A sewer crawler's electronics bay needs a watertight lid that also carries the camera lift. Measured from the middle axle's centre (x forward, z up), the bay's opening runs from x = -188.5 to 130 and y = ±34 with 8.5 mm corners; round it lies a seat at z = 42, which runs from the chassis's rear end at x = -197 to a step up to z = 48 at x = 140 and is y = ±52 wide, with a 2 mm O-ring in the chassis and ten M4 threads at y = ±45, x = 130, 55, -20, -95 and -170, while leads below reach z = 42 within 20 mm of the middle. The lift's flat sole rests at z = 48, is screwed down with M4 at x = 103, 23 and -33, y = ±26.5, and has two 5 mm pins at x = -161, y = ±26.5 that reach 6.7 mm down and slide 14 mm back into place; M4 screws of its rear clamps pass down into the chassis at x = -181, y = ±45; the lid bears a person's 800 N and 0.7 bar from inside, 150 a year.

Only 6 mm lies between seat and sole, too little for blind M4 threads. The lid therefore has a register that drops 6 mm into the bay with 0.2 mm of play all round. That makes a border 12 mm thick, where the lift's threads end blind and the pins get slots 7.5 mm deep, long enough for the 14 mm slide.

Between the borders the underside is hollowed to z = 44. This clears the leads and leaves 4 mm of metal. A 60 mm heel in the middle of the 68 mm span gives 800 x 68 / 4 = 13,600 N mm on a section of 160 mm³, or 85 MPa, well below the yield of 6061-T6.

Gas creeps under the lid as far as the O-ring, whose middle runs 3.35 mm outside the opening, and so pushes up with 0.07 x 325 x 75 = 1.7 kN, about 170 N for each of the ten screws. I mill the lid from plate, underside first, and anodise it.

CAD program (CadQuery, mm):

```python
"""Deck lid."""

import math
import cadquery as cq

SIDES = (1, -1)
REAR = -197
DECK = 48
LID_SEAT, LID_FRONT, LID_HALF = 42, 140, 50
BAY_REAR = -188.5
BAY_FRONT = 130
BAY_HALF = 34
LID_SCREWS = [(130 - 75 * k, 45 * s) for s in SIDES for k in range(5)]
FOOT_Y = 26.5
FOOT_SCREWS = [(x, FOOT_Y * s) for s in SIDES for x in (181, 103, 23, -33)]
FOOT_PINS, LIFT_SLIDE = [(-161, FOOT_Y * s) for s in SIDES], 14  # the lift slides back so far, onto the front socket
CLAMP_X = -181
CLAMP_Y = 45
PITCH = {2: 0.4, 2.5: 0.45, 3: 0.5, 4: 0.7, 5: 0.8, 6: 1, 8: 1.25, 10: 1.5, 12: 1.75, 14: 1.5, 16: 1.5, 20: 1.5}
CLEARANCE = {2: 2.4, 2.5: 2.9, 3: 3.4, 4: 4.5, 5: 5.5, 6: 6.6, 8: 9}
CAP_HEAD = {2: 3.8, 2.5: 4.5, 3: 5.5, 4: 7, 5: 8.5, 6: 10}


def plate(x0, x1, half, z0, z1, r):
    """A block with rounded upright edges, symmetric about y = 0."""
    return (
        cq.Workplane("XY", origin=(x0, 0, z0))
        .box(x1 - x0, 2 * half, z1 - z0, centered=(False, True, False))
        .edges("|Z")
        .fillet(r)
    )


def thread_depth(m, grip):
    return math.ceil(2 * (grip + 1.5 * PITCH[m])) / 2


def tapped(m, grip):
    """A blind thread for a screw that enters so far, with its tap drill below."""
    thread, core = thread_depth(m, grip), (m - PITCH[m]) / 2
    deep = thread + 2 * PITCH[m]
    return (
        cq.Workplane("XZ")
        .polyline([(0, 0), (m / 2, 0), (m / 2, -thread), (core, -thread), (core, -deep), (0, -deep - 0.6 * core)])
        .close()
        .revolve(360, (0, 0, 0), (0, 1, 0))
    )


lid = plate(REAR, LID_FRONT - 0.2, LID_HALF, LID_SEAT, DECK, 2).faces(">Z").edges().chamfer(0.8)

register = (
    plate(BAY_REAR + 0.2, BAY_FRONT - 0.2, BAY_HALF - 0.2, LID_SEAT - 6, LID_SEAT, 8.5 - 0.2)
    .faces("<Z")
    .edges()
    .chamfer(0.8)
)
lid = lid.union(register).cut(plate(BAY_REAR + 6, BAY_FRONT - 6, 21, LID_SEAT - 6, DECK - 4, 8.5))

lid = (
    lid.faces(">Z")
    .workplane(origin=(0, 0, DECK))
    .pushPoints(LID_SCREWS)
    .cboreHole(CLEARANCE[4], math.ceil(2 * CAP_HEAD[4] + 1) / 2, 2.5)
    .pushPoints([(CLAMP_X, s * CLAMP_Y) for s in SIDES])
    .hole(CLEARANCE[4])
    .pushPoints([(x + LIFT_SLIDE / 2, y) for x, y in FOOT_PINS])
    .slot2D(LIFT_SLIDE + 1 + 5.2, 5.2)
    .cutBlind(-7.5)
)

foot_threads = (
    cq.Workplane("XY", origin=(0, 0, DECK))
    .pushPoints([p for p in FOOT_SCREWS if p[0] < LID_FRONT])
    .eachpoint(tapped(4, 6).val(), useLocalCoordinates=True)
)
lid = lid.cut(foot_threads)

result = lid
```
